A robot's flipper swings on a ball bearing, 35 × 47 × 7 mm. This part holds the outer ring in the flipper's inner plate. Datum is that plate's inboard face; inboard counts positive.

The bearing lies from 0 to 7 mm. The plate is 2.5 mm thick, with a 52.2 mm hole and four countersunk M3 holes on a 61 mm circle. The fixed side plate of the main track begins at 7 mm and has a 55 mm hole. A felt ring, 70 × 52.4 × 2 mm, is to be carried so that it shuts the gap between the two. Wheel hubs of 43 mm turn inside; their 50 mm necks begin at 9.8 mm, and at 2.8 mm on the other side.

The load is about 360 N radially, with grit and water outside. 48 a year.

Everything here is round and has to run true to the bearing, so it is turned from 6061-T6, with the seat and the inner lip bored in one clamping. The seat is 46.98 mm, a light press. Inboard a 2 mm lip, bored to 44.4 mm, stops the outer ring and clears the wheel's hub by 0.7 mm.

The countersunk screws centre the ring in the plate and carry the 360 N: 90 N each, or 18 MPa on an M3's 5 mm², which is little. A 52 mm spigot, as long as the plate is thick, stands in the plate's hole with 0.1 mm of play all round; should the screws loosen, the load falls on the spigot. The 72 mm flange behind it is 5.5 mm thick, enough for full M3 threads.

That flange ends 1.5 mm from the fixed plate. The 2 mm felt on it is therefore squeezed by 0.5 mm and wipes the plate. The 52 mm nose goes on into the fixed plate's hole, which centres the felt and makes the way in longer for grit. It stops 0.8 mm before the wheel's neck.

The model, in build123d:

```python
"""Pivot ring. z counts outboard from the middle of the robot; the datum, the flipper plate's inboard face, lies at z = 193.5."""

import math
from build123d import *

SEAT_GRIP = 0.02
WHEEL_W = 40
MAIN_X, FLIPPER_X = 162, 218  # belt centres from the middle of the robot
HUB_OUT = 4.5
PLATE_T = 2.5
SPACER_L = 44
RING_D = 72
RING_NOSE = 52
RING_T = 5.5
RING_PCD = 61
PIVOT_BEARING = MAIN_X + WHEEL_W / 2 + HUB_OUT
INNER_PLATE = FLIPPER_X - SPACER_L / 2 - PLATE_T
DOWN = (Align.CENTER, Align.CENTER, Align.MAX)


def corners(profile):
    """(radius, z) along a turned outline that is given as (diameter, z) or (diameter, z, chamfer)."""
    points, out = [Vector(p[0] / 2, p[1]) for p in profile], []
    for k, p in enumerate(profile):
        ends = (points[k - 1], points[(k + 1) % len(points)])
        out += [points[k] + (e - points[k]).normalized() * p[2] for e in ends] if len(p) > 2 else [points[k]]
    return [(p.X, p.Y) for p in out]


def section(profile):
    with BuildSketch(Plane.XZ) as sketch:
        with BuildLine():
            Polyline(*corners(profile), close=True)
        make_face()
    return sketch.sketch


def circle_of(pcd, count, start=0):
    return [(pcd / 2 * math.cos(a), pcd / 2 * math.sin(a)) for a in (math.radians(start + k * 360 / count) for k in range(count))]


def bored(places, d, depth):
    with Locations(*places):
        Cylinder(d / 2, depth, align=DOWN, mode=Mode.SUBTRACT)


def on(points, z, down=False):
    return [Pos(x, y, z) * Rot(180 * down, 0, 0) for x, y in points]


RING_SCREWS = circle_of(RING_PCD, 4, 45)
PIVOT_RING = [(44.4, PIVOT_BEARING - 2), (RING_NOSE, PIVOT_BEARING - 2, 0.3), (RING_NOSE, INNER_PLATE - RING_T), (RING_D, INNER_PLATE - RING_T, 0.3), (RING_D, INNER_PLATE),
              (RING_NOSE, INNER_PLATE),
              (RING_NOSE, INNER_PLATE + 2.5, 0.5), (49, INNER_PLATE + 2.5), (49, INNER_PLATE), (47 - SEAT_GRIP, INNER_PLATE, 0.5), (47 - SEAT_GRIP, PIVOT_BEARING), (44.4, PIVOT_BEARING)]

with BuildPart() as part:
    revolve(section(PIVOT_RING), Axis.Z)
    bored(on(RING_SCREWS, INNER_PLATE), 3, RING_T)

result = part.part
```
